- Fills one of two openings in the lower half of a painted front door and should look raised from the street.
- Opening: 321 wide × 770 high, in a frame 48 thick. Datum: the frame's outer face.
- A groove 16 wide and 12 deep runs round the opening, centred 24 mm in.
- Mouldings cover the outer 19 mm of the opening. Their backs lie 12 mm in, with 2 mm of elastic sealant behind them.
- Nothing may stand proud of the frame's outer face.
- Rain and sun outside, a heated hall inside; timber moisture swings by about 4 %. The panel must not push on the frame or tear the sealant.
- Wind: 800 Pa, about 200 N in all.
- 300 a year.

Joined oak boards of this width would move about 3 mm over the seasons and work the sealant loose. Exterior plywood hardly moves and can be routed from sheet, so I take a 25 mm board, 340 × 789 mm. That leaves 2.5 mm of room at every edge of the groove.

The front is cut in steps. The tongue is 15.5 mm thick, so it still slides in a 16 mm groove once painted. Next comes a flat margin whose face lies 14 mm in, just where the 2 mm of sealant under the mouldings needs it.

The raised field starts 37 mm from the opening's edge, so 18 mm of flat margin shows beside the moulding. It stands 7.25 mm above the margin and stays 6.75 mm below the frame's face. A 5 mm bevel softens its edge. The back is flat. The bevel exposes the plies, so the paint must seal them well.

The part in CadQuery (millimetres):

```python
"""Panel."""

import cadquery as cq

LEAF_W = 900
LEAF_T = 48
STILE, MULLION_W = 85, 88
GROOVE_W, GROOVE_D = 16, 12  # panel groove
OPEN_X = LEAF_W / 2 - STILE
PANEL_H = 770
MID_Y = LEAF_T / 2
PANEL_W = OPEN_X - MULLION_W / 2
PANEL_T, PANEL_ROOM, PANEL_PLAY = 25, 2.5, 0.5  # the panels go in painted
BED = 2  # sealant between the panel and the mouldings
FIELD_MARGIN, FIELD_BEVEL = 37, 5
MOULD_BACK = 12


def about(middle, size):
    return middle - size / 2, middle + size / 2


TONGUE, (TONGUE_Y, PANEL_BACK) = GROOVE_D - PANEL_ROOM, about(MID_Y, GROOVE_W - PANEL_PLAY)
PANEL_SIZE = (PANEL_W + 2 * TONGUE, PANEL_H + 2 * TONGUE)
MARGIN_SIZE = (PANEL_W - 2 * PANEL_ROOM, PANEL_H - 2 * PANEL_ROOM)
FIELD_SIZE = (PANEL_W - 2 * FIELD_MARGIN, PANEL_H - 2 * FIELD_MARGIN)
FIELD_Y, MARGIN_Y = PANEL_BACK - PANEL_T, MOULD_BACK + BED

panel = (
    cq.Workplane("XZ", origin=(0, PANEL_BACK, 0))
    .rect(*PANEL_SIZE)
    .extrude(PANEL_BACK - TONGUE_Y)
    .faces("<Y")
    .workplane()
    .rect(*MARGIN_SIZE)
    .extrude(TONGUE_Y - MARGIN_Y)
    .faces("<Y")
    .workplane()
    .rect(*FIELD_SIZE)
    .extrude(MARGIN_Y - FIELD_Y)
    .faces("<Y")
    .edges()
    .chamfer(FIELD_BEVEL)
)

result = panel
```
